A small air cylinder swings on a pin at its tail. Two of these parts, one each side of the tail, hold the pin above a channel in the machine's base.

- Pin: 8 mm, its centre 25.1 mm above the channel's floor.
- Cylinder tail: 16 mm wide, 18 mm across at the pin; leave 0.2 mm on each side.
- Cylinder body: 30 mm across, starting 14 mm from the pin's centre. It rises at 45° across the channel and dips up to 2.7° from there as it works; the part must clear it.
- Channel: 304 stainless, 1.9 mm thick, with a flat floor 32.2 mm wide between its bends. The pin runs lengthwise above it, midway between the walls. The part is fixed to this floor for good.
- Load: the cylinder gives up to 295 N, push or pull, at 45° to the floor and square to the pin. Each part takes half.
- Surroundings: inside a base that may get damp.
- Quantity: 600 a year, two per machine.

Each part takes 147 N, in the plane of an upright plate, so thin sheet is enough. It is 1.9 mm 304 stainless like the channel, laser cut, folded once and TIG welded down.

The upright is 28 mm wide and fits the 32.2 mm flat floor with 2 mm to spare at each edge. The level part of the load, 104 N at 25.1 mm, bends it by 2.6 Nm; over 1.9 × 28² / 6 = 248 mm³ that is about 10 MPa. The 8.3 mm hole lets the pin turn, and bears on it with 147 / (8 × 1.9) = 10 MPa.

The foot reaches 20 mm from the inner face and turns away from the cylinder, so the tail has a flat face beside it and the weld is easy to reach. The inside bend radius is 2 mm, and the hole lies well clear of it. The plate ends 12 mm above the pin's centre, with its top corners cut off by 7 mm. Whole corners would foul the cylinder's body. The cut edge lies 13.4 mm from the pin's centre, which clears the body by 0.6 mm at 45° and by 0.28 mm at its lowest, before play at the pin. That play leaves about 0.1 mm, no more than a laser cut may stray, so the corners should be cut off by 8 mm, which leaves 0.8 mm.

CAD program (OpenSCAD, mm):

```openscad
// Lug.

$fn = 96;

SHEET = 1.9;
BEND_R = 2;
HEIGHT = 130;
FOOT = 3;
DECK = FOOT + HEIGHT;
AXIS_H = 75;
AXIS_Z = DECK + AXIS_H;
VALVE_X = 22;
CRANK_Y = 166;
PIN_D = 8;
// valve cylinder, pin to pin when closed
SWING_STROKE = 50;
SWING_LENGTH = 199;
SWING_SLOPE = 45;
CRANK_R = SWING_STROKE / sqrt(2);
SWING = [-cos(SWING_SLOPE), 0, sin(SWING_SLOPE)];
CRANK_PIN = [VALVE_X, CRANK_Y, AXIS_Z - CRANK_R];
TAIL_PIN = CRANK_PIN - SWING * SWING_LENGTH;
BRACE_TOP = FOOT + 2 * SHEET;

rise = TAIL_PIN.z - BRACE_TOP;
width = 28;
top = rise + 12;
depth = 20;
corner = 7;
eps = 0.01;

// Quarter arc of the bend, from the upright to the foot
function bend(r) = [
    for (a = [180 : 360 / $fn : 270])
        [BEND_R + SHEET + r * cos(a), BEND_R + SHEET + r * sin(a)]
];

function reversed(points) = [for (i = [len(points) - 1 : -1 : 0]) points[i]];

// Bent sheet, seen from the side
module profile() {
    polygon(concat(
        bend(BEND_R + SHEET),
        [[depth, 0], [depth, SHEET]],
        reversed(bend(BEND_R)),
        [[SHEET, top], [0, top]]
    ));
}

// Top corner to cut off, seen from the front
module corner_cut() {
    polygon([
        [width / 2 - corner - eps, top + eps],
        [width / 2 + eps, top - corner - eps],
        [width / 2 + eps, top + eps]
    ]);
}

difference() {
    translate([-width / 2, 0, 0])
        rotate([90, 0, 90])
            linear_extrude(width)
                profile();

    translate([0, SHEET + eps, 0])
        rotate([90, 0, 0])
            linear_extrude(SHEET + 2 * eps) {
                corner_cut();
                mirror([1, 0]) corner_cut();

                // pin hole
                translate([0, rise]) circle(d = PIN_D + 0.3);
            }
}
```
